When a fitter opens the engine door of a running generator, the turbocharger's turbine is right in front of him at up to 550 °C. Keep his hands off it, and let the heat out.

Datum: the turbine's axis, and along it the first of two fixing bosses. The bosses are 22 mm across with M8 threads, at x = 0 and 110 mm, level with the axis. Their seats face the door, 108 mm out from the axis.

The turbine housing is 176 mm across, from x = −45 to 45. From it an elbow 133 mm thick leads to a riser at x = 195, whose square flange reaches 78 mm out and starts 86 mm above the axis. An oil pipe, 18 mm thick, passes at x = −59 and must stay free.

Fingers must not reach the turbine through any opening. The part shakes with the engine. 300 a year.

Beside metal at 550 °C, paint would burn off and plain steel would rust, so I use 2 mm stainless 304 and leave it bare.

The shield is an angle with a lip, laser cut with two bends. Its face is 300 × 230 mm, from x = −40 to 260, which covers turbine and elbow to within 5 mm of their ends and stays 10 mm clear of the oil pipe. At the bottom it turns 220 mm in toward the engine, against a hand from below. That is 22 past the housing. A fold of 170 would end 60 mm behind the axis and the housing reaches 88, so fingers could still come straight up at the last 28 mm. Nor is it enough for the fold to end just past the housing, as fingers would bend round its edge from behind. The exhaust manifold runs along there, 14 mm above a flat fold, so the edge turns up into a lip 10 mm high, which leaves 6. The fold also stiffens the part that overhangs the bosses by 150 mm.

The ends, the top and the back above the manifold stay open, and no angle pushed on from the door can close them round riser and pipes. Yet the turbine sticks out 5 mm past one end, and from the top edge it is only 53 mm away. So I ask the exhaust's designer for a hood of the same slotted sheet, 20 mm or more from the turbine, with no gap over 8 mm round pipes, riser and whatever else passes through. Its top lies at least 108 mm above the axis, which is 18 above the shield's edge, and its back at least 108 mm behind the axis, down to the manifold. One end has to stand beyond the oil pipe but short of a thinner one, so 28 to 37 mm past the shield's end. The other stands at least 13 mm past, clear of the riser's flange. Top and ends must fold back onto the shield to close these strips. The hood goes on before the shield, and before the bellows is bolted to the riser. Without it fingers still reach the turbine, so no engine may run until it is on.

Heat leaves through 42 upright slots, 8 × 46 mm, in three rows. The shield's outer face lies 110 mm from the axis and the housing ends at 88, so 22 mm lie between them. A slot of 8 mm calls for at least 20.

The two 9 mm bolt holes sit in a plain band between the rows, 44 mm high, so the heads bear on whole sheet. Six 6.6 mm holes along the ends and the top edge take M6 bolts, which go into weld nuts on the hood's folds behind the face.

The part in CadQuery (millimetres):

```python
"""Heat shield in front of the turbine and its elbow. The brief's datum lies at x = 605, y = -290, z = 540; -y points to the door, and z up."""

import cadquery as cq


def row(count, pitch, middle=0):
    return [middle + (k - (count - 1) / 2) * pitch for k in range(count)]


def grid(us, vs):
    return [(u, v) for u in us for v in vs]


SHEET = 2  # thickness, bent to an inside radius of the same size
CLEAR = {4: 4.5, 5: 5.5, 6: 6.6, 8: 9, 10: 11, 12: 13.5, 16: 17.5}
TURBO = (-290, 540)
HEAT_SHIELD_XS, HEAT_SHIELD_Y, HEAT_SHIELD_ZS, HEAT_SHIELD_BOLTS = (565, 865), -400, (400, 630), grid((605, 715), [TURBO[1]])

FOLD, FOLD_LIP = 220, 10  # the fold ends 22 past the turbine; its lip closes the gap under the manifold

(start, end), (low, high) = HEAT_SHIELD_XS, HEAT_SHIELD_ZS
HOOD_BOLTS = [*grid((start + 8, end - 8), (low + 40, high - 45)), *grid((start + 50, end - 50), [high - 11])]  # for the hood over top, back and ends

part = (
    cq.Workplane("YZ", origin=(start, 0, 0))
    .moveTo(HEAT_SHIELD_Y, high)
    .lineTo(HEAT_SHIELD_Y, low + 2 * SHEET)
    .tangentArcPoint((2 * SHEET, -2 * SHEET))
    .lineTo(HEAT_SHIELD_Y + FOLD - 2 * SHEET, low)
    .tangentArcPoint((2 * SHEET, 2 * SHEET))
    .lineTo(HEAT_SHIELD_Y + FOLD, low + FOLD_LIP)
    .line(-SHEET, 0)
    .lineTo(HEAT_SHIELD_Y + FOLD - SHEET, low + 2 * SHEET)
    .tangentArcPoint((-SHEET, -SHEET))
    .lineTo(HEAT_SHIELD_Y + 2 * SHEET, low + SHEET)
    .tangentArcPoint((-SHEET, SHEET))
    .lineTo(HEAT_SHIELD_Y + SHEET, high)
    .close()
    .extrude(end - start)
)

# bolt holes and vent slots through the upright face
part = (
    part.copyWorkplane(cq.Workplane("XZ", origin=(0, HEAT_SHIELD_Y, 0)))
    .pushPoints(HEAT_SHIELD_BOLTS)
    .circle(CLEAR[8] / 2)
    .cutBlind(-SHEET)
    .pushPoints(grid(row(14, 20, (start + end) / 2), (low + 40, low + 95, high - 45)))
    .rect(8, 46)
    .cutBlind(-SHEET)
    .pushPoints(HOOD_BOLTS)
    .circle(CLEAR[6] / 2)
    .cutBlind(-SHEET)
)

result = part
```
